- Supports four motor cables just before they enter the electrical bay of a wire saw, so that no pull reaches their glands.
- Datum: machine middle, on the upright sheet wall that has the glands.
- Glands: x = ±35 and ±115, all at one height.
- Cables: 9.5 mm diameter. They arrive from the machine's side of the wall and should run straight for about 200 mm before the gland.
- Cable ties hold them; each cable must be replaceable alone.
- Load: a tug of 100 N downward at the outer end.
- Dry, but with some oil mist.
- 40 a year.

A shallow channel is the simplest stiff shelf: 2 mm DC01 sheet, laser cut, with two 25 mm edges bent up. It is 300 mm wide, which takes all four cables, and stands 220 mm off the wall, to which its rear end is welded. The raised edges also keep the cables from sliding off sideways.

Each cable has its own pair of 20 x 6 mm slots, 24 mm apart. The metal between them is the bridge for one tie, so one cable can be freed without touching the others. The slots lie 200 mm from the wall, 20 mm from the outer end.

A 100 N tug at the outer end bends the channel at the weld with 22 N m. The section has 16,700 mm⁴ and its far edge is 22 mm from the neutral line, which gives 29 MPa.

The part in build123d (millimetres):

```python
"""Lower shelf. The origin is the middle of its underside, 110 mm off the wall and 18 mm below the glands' axes.
Here x points away from the wall, y runs along the brief's x, and z is up."""

import math
from build123d import *

SIDES = (-1, 1)  # left, right
SKIN = 2
SPOOL_X = 370
TRAY_SIDE, TIE_PITCH, TIE_SLOT = 25, (24, 130), (20, 6)  # tie bridges across and along
SHELF_DEEP = 220
DRIVE_3000, DRIVE_750, DRIVE_400 = (110, 260, 200, 245.6), (70, 168, 180, 156), (40, 168, 170, 156)  # w, h, d, hole pitch
DRIVE_PLACES = {DRIVE_3000: [(132 * (i - 3.5), 330) for i in range(8)], DRIVE_750: [(s * 115, 20) for s in SIDES], DRIVE_400: [(-s * 35, 20) for s in SIDES]}
CUT = Mode.SUBTRACT
PLANES = {"x": Plane.YZ, "y": Plane.XZ, "z": Plane.XY}
WAYS = {"x": Vector(1, 0, 0), "y": Vector(0, 1, 0), "z": Vector(0, 0, 1)}


def prism(sketch, start, end, axis="z", mode=Mode.ADD):
    extrude(Pos(WAYS[axis] * min(start, end)) * PLANES[axis].location * sketch, amount=abs(end - start), dir=WAYS[axis], mode=mode)


def outline(*corners):
    """A polygon; a third number rounds that corner."""
    points = [c[:2] for c in corners]
    if sum(a[0] * b[1] - b[0] * a[1] for a, b in zip(points, points[1:] + points[:1])) < 0:
        points.reverse()
    with BuildSketch() as sketch:
        Polygon(*points, align=None)
        for u, v, radius in (c for c in corners if len(c) == 3):
            fillet(sketch.vertices().sort_by_distance((u, v, 0))[0], radius)
    return sketch.sketch


def symmetric(*right_half):
    return [*right_half, *[(-c[0], *c[1:]) for c in reversed(right_half)]]


def slots(size, at, pitch=(1, 1), count=(1, 1)):
    with BuildSketch() as sketch:
        with Locations(*at), GridLocations(*pitch, *count):
            SlotOverall(*size)
    return sketch.sketch


def folded(face, t):
    """Section of bent sheet. The metal lies left of the line; bends have an inner radius of t, or a corner's third number."""
    points = [Vector(*c[:2]) for c in face]
    lefts = [(b - a).normalized().rotate(Axis.Z, 90) for a, b in zip(points, points[1:])]
    near, far = [], []
    for corner, p, before, after in zip(face, points, lefts[:1] + lefts, lefts + lefts[-1:]):
        q, turn, r = p + (before + after) * (t / (1 + before.dot(after))), before.cross(after).Z, (*corner, t)[2]
        bent = abs(turn) > 1e-6
        near.append((p.X, p.Y, r + t * (turn > 0))[:2 + bent])
        far.append((q.X, q.Y, r + t * (turn < 0))[:2 + bent])
    return outline(*near, *reversed(far))


def channel(length, half):
    prism(folded(symmetric((-half, TRAY_SIDE), (-half, 0)), SKIN), -length / 2, length / 2, "x")


def gland_x(upper):
    return [-x for size, places in DRIVE_PLACES.items() if (size == DRIVE_3000) == upper for x, y in places]


def shelf_tie_x(x):
    """Moves a tie that lies less than 70 from the brief's x = ±370 to ±300; this shelf has none there."""
    return math.copysign(SPOOL_X - 70, x) if abs(abs(x) - SPOOL_X) < 70 else x


def cable_shelf(upper, half):
    channel(SHELF_DEEP, half)
    prism(slots(TIE_SLOT, [(SHELF_DEEP / 2 - 20, shelf_tie_x(x)) for x in gland_x(upper)], (1, TIE_PITCH[0]), (1, 2)), 0, SKIN, mode=CUT)


with BuildPart() as shelf:
    cable_shelf(False, 150)

result = shelf.part
```
